Water poured from a glass laboratory bottle clings to the rim and creeps into the screw thread. Design the piece that gives the stream a clean edge. Heights are from the glass rim, upwards.

- **Glass lip:** 25 ± 0.25 mm across, top edge rounded at 0.8 mm. Below, it narrows at 13° to a 24.5 mm groove. A 32 mm ledge lies at −2.5 mm. The bore is 20 mm and must stay open.
- **Cap:** passes over the piece while turning. Its thread crests can be as small as 29.45 mm across. When shut, its ceiling is at +2.7 mm, and wear may lower it by 0.6 mm. Its seal fills the middle, out to 22.9 mm across at the ceiling.
- **Fitting:** pushed on by hand, prised off when soiled, never loose at room temperature.
- **Environment:** steam at 121 °C, ethanol, dilute bleach.
- **Quantity:** 50,000 a year.

Water wets polypropylene poorly and steam at 121 °C doesn't melt it, so the piece is a thin PP hoop, injection moulded.

It holds itself on. The seat is 24.65 mm across as moulded, 0.35 mm under the lip, which covers ± 0.25 mm of glass and ± 0.1 mm of moulding. Below it a 24.3 mm bead stretches 2.9% over the lip and closes on the 13° flank, pulling the shoulder down on the lip's rounded edge. A wider lead-in under the bead starts it over the glass.

Above the rim the ring flares to 27.6 mm. Stretched on the lip, that becomes about 27.95 mm, which leaves 0.75 mm a side to the cap's thread. The edge is a 0.5 mm land: thin enough to break the stream, thick enough to fill. It ends 1.7 mm above the rim, under the lowest ceiling.

The gate is on the foot, which hangs 0.2 mm clear of the ledge, so its mark bears on nothing. The shoulder is a small undercut and strips off the core.

CAD program (build123d, mm):

```python
"""Pouring ring, as moulded. Its foot is at z = 0, so the glass rim is at z = 2.3."""

from math import radians, tan
from build123d import *

SHOULDER_SLOPE = 28
LIP_D = 25
LIP_H = 2.5
LIP_EDGE_R = 0.8
LIP_ANGLE = 13
SEAL_ANGLE = 40
RING_D, RING_H, RING_GAP = 25.8, 4, 0.2  # the gap keeps its gate off the ledge
EDGE_D, EDGE_T = 27.6, 0.5  # pouring edge; once stretched on the lip, 0.75 a side inside the 29.45 crests of the cap's thread
RING_PRESS, RING_COVER, RING_STEP = 0.35, 0.5, 0.2  # stretch on the diameter; shoulder over the lip's rounding and above the rim
SNAP_Z, SNAP_R, ENTRY_D = 0.4, 0.8, 24.7  # bead, and the wide end of its lead-in below
DRAFT = 0.05  # a side, on short moulded walls
LIP_R = LIP_D / 2
SLOPE, TAPER, UNDERCUT = (tan(radians(angle)) for angle in (SHOULDER_SLOPE, SEAL_ANGLE, LIP_ANGLE))
LIP_CORNER = LIP_R - LIP_EDGE_R + LIP_EDGE_R * tan(radians(45 + LIP_ANGLE / 2))  # where the lip's flank would meet the rim
SEAT_Z = LIP_H - RING_GAP
SEAT_R = LIP_CORNER - RING_PRESS / 2
RING_OUTSIDE = [
    (0, 0), (RING_D / 2 - DRAFT, 0), (RING_D / 2, SEAT_Z + RING_STEP, 1.5),  # collar
    (EDGE_D / 2 - DRAFT, RING_H - EDGE_T), (EDGE_D / 2, RING_H), (EDGE_D / 2 - EDGE_T, RING_H),  # pouring edge
    (LIP_R - RING_COVER, SEAT_Z + RING_STEP), (LIP_R - RING_COVER - DRAFT, SEAT_Z - LIP_EDGE_R), (0, SEAT_Z - LIP_EDGE_R),  # flare and shoulder
]
RING_INSIDE = [
    (0, 0), (ENTRY_D / 2, 0), (SEAT_R - (SEAT_Z - SNAP_Z) * UNDERCUT, SNAP_Z, SNAP_R),  # lead-in and bead
    (SEAT_R, SEAT_Z, LIP_EDGE_R), (0, SEAT_Z),  # seat, shaped like the glass lip
]


def half_section(corners):
    """A closed outline with its corners rounded, to be revolved."""
    with BuildSketch() as outline:
        Polygon(*[corner[:2] for corner in corners], align=None)
        for r, z, *radius in corners:
            if radius:
                fillet(outline.vertices().sort_by_distance((r, z, 0))[0], radius[0])
    return outline.sketch


with BuildPart() as ring:
    with BuildSketch(Plane.XZ):
        add(half_section(RING_OUTSIDE))
        add(half_section(RING_INSIDE), mode=Mode.SUBTRACT)
    revolve(axis=Axis.Z)

result = ring.part
```
